Right-hand wall of a small wheeled inspection rover. It carries two wheel drives, the charging socket and the cooling air's way out. Datum: floor's top, midway between the axles; x forward, y up.

- Covers x -150 to 160 and y 0 to 95, between floor and lid.
- The floor has two slots, 40.2 mm long and 5 mm wide, centred at x ±50.
- Axles at x ±100, y 29.5. Each drive has a 25 mm round nose and six M3 screws: ±12 across at 12 above the axle, ±15.5 at 7 below, ±7.75 at 20.4 below. Its flat face reaches 25.5 below the axle.
- Peak wheel load 150 N upward, 56 mm out from the inner face.
- Charging socket: M12 bush at x 28, y 79.
- Air outlet of at least 400 mm², clear of the 125 mm tyres and their spray.
- A printed baffle is glued to the inner face behind the air outlet, over x -46 to 14 and y 59.5 to 86.5. Its pocket is open only at the top, 50 x 9 mm, and narrows evenly to 5 mm deep at y 69.5, from where its sill slopes out to y 64.5.
- Dust and splashes.
- 20 a year, often with a customer's extra hole.

An extra hole per order and only 20 walls a year point to CNC-routed sheet. I use 5 mm ABS, which fills the floor's slots and can be solvent-cemented to its neighbours. A laser would melt its edges and give off hydrogen cyanide. Two 40 mm tabs drop into the slots and set the wall's position. A 3 mm cutter leaves 1.5 mm radii where the tabs meet the wall's lower edge; these are filed square, or the wall would not sit down on the floor.

The drive openings are 25.3 mm, so the nose centres each drive with 0.3 mm of play, and the screw holes are 3.6 mm. The peak load tips the drive with 150 x 56 = 8,400 N mm about its lower edge. If the top two screws, 37.5 mm above that edge, take it all, each pulls 112 N. Under a 5.6 mm head that is about 8 MPa, which ABS stands.

The air leaves by two slots, 50 x 5 mm with round ends, at y 67 and 77. Together they open nearly 490 mm². They sit high between the tyres, as does the 12.3 mm hole for the socket. Spray can still reach the slots, since the tyres' tops stand at y 92, so the wall must not run without its baffle: what splashes in runs out again over the sill. With the baffle as it is, the outlet misses the 400 mm² asked. All the air must pass the upper slot's top edge at y 79.5, where the pocket is only 5 + 4 x 10/17 = 7.35 mm deep, and 50 x 7.35 is 368 mm². The baffle's pocket must be made 12 mm deep at the top instead of 9; that gives 5 + 7 x 10/17 = 9.1 mm at the slot's edge, or 455 mm².

CAD program (FreeCAD, mm):

```python
"""Service panel. The right wall, with the charge socket and the air's way out, both high and between the wheels."""

import math
import FreeCAD as App
import Part
from FreeCAD import Vector

SHEET = 5
BODY_L = 310  # reaches 10 mm further in front than behind, to make room for a voltage converter inside
WALL_H = 95
CLEARANCE = 28
FLOOR_Z = CLEARANCE + SHEET
REAR_Y = -145  # inner faces of the end panels
FRONT_Y = REAR_Y + BODY_L - 2 * SHEET
MIDDLE_Y = (REAR_Y + FRONT_Y) / 2
TAB_W = 40
TAB_PITCH = 100
M3_CLEAR = 3.6
CHARGE_Y = 28
CHARGE_Z = 112
CHARGE_BUSH_D = 12
VENT_Y, VENT_Z, VENT_L, VENT_PITCH = -16, 105, 50, 10
WHEELBASE = 200
TYRE_D = 125
AXLE_Z = TYRE_D / 2
GEARHEAD_OFFSET = 7
GEARHEAD_CIRCLE = 31
BLOCK_TAP_AT = 12
NOSE_D = 25
NOSE_PLAY = 0.3
SIDES = (-1, 1)


def ring(radius, count, start=0):
    angles = [math.radians(start + k * 360 / count) for k in range(count)]
    return [(radius * math.cos(a), radius * math.sin(a)) for a in angles]


MOTOR_HOLES = [(GEARHEAD_OFFSET + x, y) for x, y in ring(GEARHEAD_CIRCLE / 2, 6, 30)]
BLOCK_TAPS, BLOCK_HOLES = [(-BLOCK_TAP_AT, j * BLOCK_TAP_AT) for j in SIDES], [h for h in MOTOR_HOLES if h[0] > 0]


def hole(x, y, radius):
    return Part.makeCylinder(radius, SHEET + 2, Vector(x, y, -1))


def slot(x, y, length, width):
    r = width / 2
    a = length / 2 - r
    wire = Part.Wire([
        Part.LineSegment(Vector(x - a, y - r, -1), Vector(x + a, y - r, -1)).toShape(),
        Part.Arc(Vector(x + a, y - r, -1), Vector(x + a + r, y, -1), Vector(x + a, y + r, -1)).toShape(),
        Part.LineSegment(Vector(x + a, y + r, -1), Vector(x - a, y + r, -1)).toShape(),
        Part.Arc(Vector(x - a, y + r, -1), Vector(x - a - r, y, -1), Vector(x - a, y - r, -1)).toShape(),
    ])
    return Part.Face(wire).extrude(Vector(0, 0, SHEET + 2))


def side_wall():
    """Drawn lying: x along the rover, y up from the floor's top."""
    side = Part.makeBox(BODY_L, WALL_H, SHEET, Vector(MIDDLE_Y - BODY_L / 2, 0, 0))
    tabs = [Part.makeBox(TAB_W, SHEET, SHEET, Vector(i * TAB_PITCH / 2 - TAB_W / 2, -SHEET, 0)) for i in SIDES]
    side = side.multiFuse(tabs).removeSplitter()
    holes = []
    for i in SIDES:
        x, y = i * WHEELBASE / 2, AXLE_Z - FLOOR_Z
        holes.append(hole(x, y, (NOSE_D + NOSE_PLAY) / 2))
        for down, across in BLOCK_TAPS + BLOCK_HOLES:
            holes.append(hole(x + across, y - down, M3_CLEAR / 2))
    return side.cut(holes)


wall = side_wall()
openings = [hole(CHARGE_Y, CHARGE_Z - FLOOR_Z, CHARGE_BUSH_D / 2 + 0.15)]
for j in SIDES:
    openings.append(slot(VENT_Y, VENT_Z - FLOOR_Z + j * VENT_PITCH / 2, VENT_L, SHEET))

result = wall.cut(openings)
Part.show(result)
```
